The fork frame slides sideways across the lift carriage, 100 mm each way. Its foot leans on the carriage through two bronze pads; you design what they lean and slide on.

Measure from the centreline, and from the underside of the frame's two safety hooks. The pads are 120 mm wide, centred at ±170 mm when the frame is central, and touch from 36 to 66 mm below the hooks. The hooks reach over the top and down behind, their inner face 39.6 mm behind the sliding plane. They need 1 to 2 mm of play.

Two 38 mm steel cheeks hold the part from behind. Their outer faces are at ±156 mm, and they end 108 mm below the hooks. The cylinder's steel post stands on top at −310 mm. The pads press with 17 kN each. Greased, indoors, 150 a year.

The outer pad reaches 170 + 60 + 100 = 330 mm from the centre, so the bar runs to 335 mm each side, 670 mm in all. A pad never hangs over an end.

The worst case is full shift, with a pad centred 114 mm outside its cheek: 17 kN × 114 mm = 1.94 kN·m. The hooks leave room for a depth of 38.1 mm with 1.5 mm of play. At a height of 101.6 mm the stress is 79 MPa, comfortable for S355. That height also ends just above the cheeks' feet and leaves room for welds.

I saw it from bright flat bar. The drawn surface is flat and smooth enough for greased bronze, so nothing is milled. It is welded to the cheeks and painted with the carriage, with the sliding faces masked. There are no holes, which would only catch the pads.

The model, in build123d:

```python
"""Lower bar.

x = 0 is the centreline; z = 0 is the bar's underside, 103.1 mm below the underside of the hooks.
y = 0 is the back, against the cheeks; the pads slide on the face y = 38.1.
"""

from build123d import *

T38 = 38.1
T102 = 101.6
BAR_X = 335
LOW_BAR_H = T102


def block(x0, x1, y0, y1, z0, z1, radius=0, mode=Mode.ADD):
    """A box between limits, its upright edges rounded."""
    box = Solid.make_box(abs(x1 - x0), abs(y1 - y0), abs(z1 - z0), Plane((min(x0, x1), min(y0, y1), min(z0, z1))))
    add(box.fillet(radius, box.edges().filter_by(Axis.Z)) if radius else box, mode=mode)


height = LOW_BAR_H

with BuildPart() as bar:
    block(-BAR_X, BAR_X, 0, T38, 0, height)

result = bar.part
```
